- Hangs the rear radar of a drone under a crossbar of its landing gear.
- Datum: the radar's axis, which is horizontal and parallel to the bar. z = 0 is the radar's mounting face, with the radar on the -z side; y points down.
- Radar: 99 mm base, 0.56 kg, 133 mm long. Three M4 threads on a 30 mm radius, the first on the x axis. Its 14 mm plug comes out toward +z in the middle.
- Crossbar: 20 mm aluminium tube along z, at x = 11.6, y = -86. It has a 2.7 mm pilot hole in its top at z = 13, for a 3.5 mm self-tapping screw.
- Load: 8 N at 1.5 g, acting about 67 mm from the mounting face; vibration and landing shocks.
- Mud, spray, hosing.
- 30,000 a year.

The radar overhangs its mounting face, so 8 N at about 80 mm from the eye's middle gives 0.65 N m that tries to tip it on the bar. An eye 24 mm long takes that as a couple of some 30 N. Its 26 mm outside leaves 2.3 to 2.8 mm of wall round the tube.

I mould it in PA6-GF30 as one flat piece with ribs. Bent sheet would need a separate clamp to hold the bar.

The seat is an 84 mm disc, 3 mm thick, with three 4.5 mm holes. A ring 17 mm high stiffens its middle and leaves an opening of about 39 mm for the plug and the fingers that fit it. From there a 3 mm web runs to the eye, backed by two ribs 12 mm high, 14 mm apart, which keep it from flapping under vibration. They end 78 mm from the radar's axis, inside the eye's wall. Ribs that ended at 74 mm would stop 1 to 2.5 mm short of the eye, and the web would bend there on its 3 mm alone.

One screw through the eye's top bites into the bar. It stops the bracket from turning and from sliding along.

Seat, ribs and eye all draw along z. Only the screw's cross hole is drilled.

CAD program (CadQuery, mm):

```python
"""Radar bracket."""

from math import atan2, degrees
import cadquery as cq

SKID_Y = 227
SKID_Z = 16
SKID_LEAN = 7
FOOT_X, RAKE = -336, 21
FOOT_R = 90
BAR_D = 20
BAR_Z = 250
RADAR_SCREW_R = 30
REAR_RADAR = (-388, 72, 164)
CORNER_R = 1.2

SKID = cq.Location((0, SKID_Y, SKID_Z), (1, 0, 0), SKID_LEAN)
REAR_RADAR_AT = cq.Plane(origin=REAR_RADAR, xDir=(1, 0, 0), normal=(0, 1, 0))


def point(place, *p):
    return cq.Vector(*(place * cq.Location(p)).toTuple()[0])


def leg():
    """From the foot's bend, z up the leg."""
    return SKID * cq.Location((FOOT_X, 0, FOOT_R), (0, 1, 0), RAKE) * cq.Location((-FOOT_R, 0, 0))


def tee_centre():
    foot = point(leg(), 0, 0, 0)
    way = point(leg(), 0, 0, 1) - foot
    return foot + way * ((BAR_Z - foot.z) / way.z)


def bracket_eye():
    at = REAR_RADAR_AT.toLocalCoords(tee_centre())
    return at.x, at.y


def radar_bracket_moulding():
    x, y = bracket_eye()
    plate = (
        cq.Workplane("XY")
        .polyline([(-38, -16), (x - 12, y - 3), (x + 12, y - 3), (40, -10)])
        .close()
        .extrude(3, taper=2)
    )
    # ribs that run into the eye's wall
    ribs = (
        cq.Workplane("XY", origin=(0, 0, 3))
        .pushPoints([(7, -48), (-7, -48)])
        .rect(2, 60)
        .extrude(12, taper=1)
        .rotate((0, 0, 0), (0, 0, 1), degrees(atan2(x, -y)))
    )
    boss = cq.Workplane("XY", origin=(0, 0, 3)).circle(44 / 2).extrude(14, taper=1)
    p = cq.Workplane("XY").circle(84 / 2).extrude(3, taper=2).union(plate).union(ribs).union(boss)

    # the foot of the boss and ribs
    p = p.edges(cq.selectors.BoxSelector((-24, -80, 2.9), (24, 24, 3.1), boundingbox=True)).fillet(CORNER_R)

    eye = cq.Workplane("XY", origin=(x, y, 0)).circle((BAR_D + 6) / 2).extrude(24, taper=0.6)
    bore = cq.Workplane("XY", origin=(0, 0, 17)).circle(39.4 / 2).extrude(-17, taper=1)
    eye_bore = cq.Workplane("XY", origin=(x, y, 24)).circle((BAR_D + 0.8) / 2).extrude(-24, taper=0.55)
    screws = cq.Workplane("XY").polarArray(RADAR_SCREW_R, 0, 360, 3).circle(4.5 / 2).extrude(3)
    return p.union(eye).cut(bore).cut(eye_bore).cut(screws)


def radar_bracket_hole():
    """A drilled hole."""
    x, y = bracket_eye()
    return cq.Workplane("XZ", origin=(x, y - 14, 13)).circle(3.8 / 2).extrude(-7)


result = radar_bracket_moulding().cut(radar_bracket_hole())
```
